Four upright shafts turn the cams that drop cups in a vending machine. Each needs a bearing housing under a sheet deck. Datum: the deck's underside, on the shaft's axis.

- Deck: 1.52 mm thick, with an 18.3 mm hole on the axis and two 3.4 mm holes on a 25 mm circle for M3 screws from above.
- Two flanged sintered bushes carry the 8 mm shaft: 12 mm outside, 8 mm long including a flange of 16 x 2 mm.
- The cam starts 23 mm below the deck. The cups' way begins 17 mm from the axis.
- A toothed belt runs 20 mm above the datum. When a cup jams, it pulls the shaft sideways with 200 N.
- Slow turning, dry, near food.
- 480 a year.

The belt pulls above both bearings, so the bushes should stand as far apart as the room allows. The body is 18 mm long under the deck, and a 4 mm spigot goes up through it. With one bush at each end, their middles are 18 mm apart. The upper one takes 200 x 36 / 18 = 400 N, about 6 MPa on 8 x 8 mm of bronze.

I turn it from 6061 aluminium bar. A single 12 mm bore, reamed right through, seats both bushes in line; separate housings would have to be aligned. The bore has a 0.3 mm lead-in at each end for pressing.

The 18 mm spigot centres the carrier in the deck, so the screws only clamp. Two M3 threads, 9 mm deep, lie on the 25 mm circle. A body of 31 mm leaves 1.5 mm of metal outside them and stays clear of the cups.

The part in build123d (millimetres):

```python
"""Bush carrier. Drawn upward from its lower face; the deck's underside lies at z = 18."""

import math
from build123d import *

BUSH_D = 12
CARRIER_D, CARRIER_L, CARRIER_PILOT, CARRIER_PILOT_L, CARRIER_PCD = 31, 18, 18, 4, 25
DOWN = (Align.CENTER, Align.CENTER, Align.MAX)
CUT = Mode.SUBTRACT


def seat(point, way):
    """The place of a screw whose head bears at the point and looks that way."""
    return Plane(point, z_dir=way).location


def ring(r, count, start=0, x=0, y=0):
    return [(x + r * math.cos(t), y + r * math.sin(t)) for t in (math.radians(start + 360 * k / count) for k in range(count))]


def drill(seats, d, depth):
    with Locations(*seats):
        Cylinder(d / 2, depth, align=DOWN, mode=CUT)


def turned(points, mode=Mode.ADD):
    """Revolves an outline of (radius, z) about z."""
    with BuildSketch(Plane.XZ) as outline:
        Polygon(*points, align=None)
    revolve(outline.sketch, Axis.Z, mode=mode)


Z_UP = (0, 0, 1)


def carrier_outline():
    r, pilot, top = CARRIER_D / 2, CARRIER_PILOT / 2, CARRIER_L + CARRIER_PILOT_L
    return [(0, 0), (r - 0.5, 0), (r, 0.5), (r, CARRIER_L), (pilot, CARRIER_L), (pilot, top - 0.5), (pilot - 0.5, top), (0, top)]


top = CARRIER_L + CARRIER_PILOT_L
with BuildPart() as carrier:
    turned(carrier_outline())
    turned([(0, 0), (BUSH_D / 2 + 0.3, 0), (BUSH_D / 2, 0.3), (BUSH_D / 2, top - 0.3), (BUSH_D / 2 + 0.3, top), (0, top)], CUT)
    drill([seat((x, y, CARRIER_L), Z_UP) for x, y in ring(CARRIER_PCD / 2, 2, 90)], 3, 9)

result = carrier.part
```
